- Holds a robot's main cable bundle, Ø31, at both ends of the length that twists as the waist turns, half a turn each way.
- Datum: a flat iron pad with four M5 threads, at least 11 mm deep, at ±11 mm along the bundle and ±35 mm across it.
- The bundle's centre must lie 33.5 mm above the pad, because at the upper place that is the waist axis.
- A steel plate, 40 mm along the bundle, 88 mm across and 3 mm thick, closes the top. It has holes to match the pad.
- The cables must be held without being cut or crushed.
- Some grease and damp.
- Two per robot, 600 a year.

The bundle's radius is 15.5 mm, so its top lies 33.5 + 15.5 = 49 mm above the pad. Making the block exactly 49 mm high lets the steel plate touch the bundle just as it lands on the block. The screws then clamp plate to block, and cannot crush the cables.

But a bundle that is only touched is not held: bare, it has no squeeze, and can turn and slide in the smooth channel as the waist twists it. So at each saddle it first gets one turn of nitrile rubber, 0.5 mm thick and 44 mm wide. It is then 32 mm across and is squeezed by 1 mm, while the plate still lands on the block. The wrap adds 49 mm² to the bundle's section, and the channel's two upper corners have 103 mm² to take it, which leaves room for a bundle that comes out a little thick. It also reaches 2 mm past the plate at each end, and keeps the steel edges off the jackets. It can't be wider: at the upper place a rubber boot grips the bundle from 3 mm below the plate.

The bundle lies in an open U, 31 mm wide with a round floor, and is pressed in from above without threading. Below it 18 mm of solid material remains. The cables flex at both ends of the block, where sharp edges could cut them, so the channel's edges there are rounded to 2 mm.

I use acetal because it is smooth against cable jackets and hardly swells in grease or damp. At 600 a year a mould is hard to justify. The section is constant but for the rounded edges, so the block is milled on end, rounded at both ends of the channel and then drilled in a jig.

It is 36 mm long and 84 mm wide, 2 mm inside the plate on every side. Four 5.5 mm holes run right through, with almost 17 mm of wall between each and the channel.

The part in FreeCAD (millimetres):

```python
"""Trunk saddle."""

import FreeCAD as App
import Part
from FreeCAD import Vector


def grid(x, y):
    return [(x, y), (-x, y), (-x, -y), (x, -y)]


CLEARANCE = {3: 3.4, 4: 4.5, 5: 5.5, 6: 6.6, 8: 9, 10: 11, 12: 13.5, 16: 17.5, 20: 22}
CLAMP_SCREWS = grid(11, 35)
SADDLE_L, SADDLE_W, SADDLE_H = 36, 84, 49
TRUNK_D = 31  # the bare bundle: its 0.5 mm rubber wrap is there to be squeezed
CHANNEL_EDGE = 2  # rounds both ends of the channel, where the cables flex
SADDLE_HOLES = [
    Part.makeCylinder(CLEARANCE[5] / 2, SADDLE_H + 2, Vector(x, y, -1))
    for x, y in CLAMP_SCREWS
]


def saddle_section(bundle):
    x, y, r = -SADDLE_L / 2, SADDLE_W / 2, bundle / 2
    floor = SADDLE_H - bundle
    left, right = Vector(x, -r, floor + r), Vector(x, r, floor + r)
    sides = Part.makePolygon([
        right,
        Vector(x, r, SADDLE_H),
        Vector(x, y, SADDLE_H),
        Vector(x, y, 0),
        Vector(x, -y, 0),
        Vector(x, -y, SADDLE_H),
        Vector(x, -r, SADDLE_H),
        left,
    ])
    channel = Part.Arc(left, Vector(x, 0, floor), right).toShape()
    return Part.Face(Part.Wire(sides.Edges + [channel]))


bundle = TRUNK_D

block = saddle_section(bundle).extrude(Vector(SADDLE_L, 0, 0))
rims = [e for e in block.Edges if abs(abs(e.CenterOfMass.x) - SADDLE_L / 2) < 0.001]
block = block.makeFillet(
    CHANNEL_EDGE,
    [e for e in rims if abs(e.CenterOfMass.y) < bundle / 2 + 1 and e.CenterOfMass.z > 1],
)  # the channel's edges only
block = block.cut(SADDLE_HOLES)

result = block
Part.show(result)
```
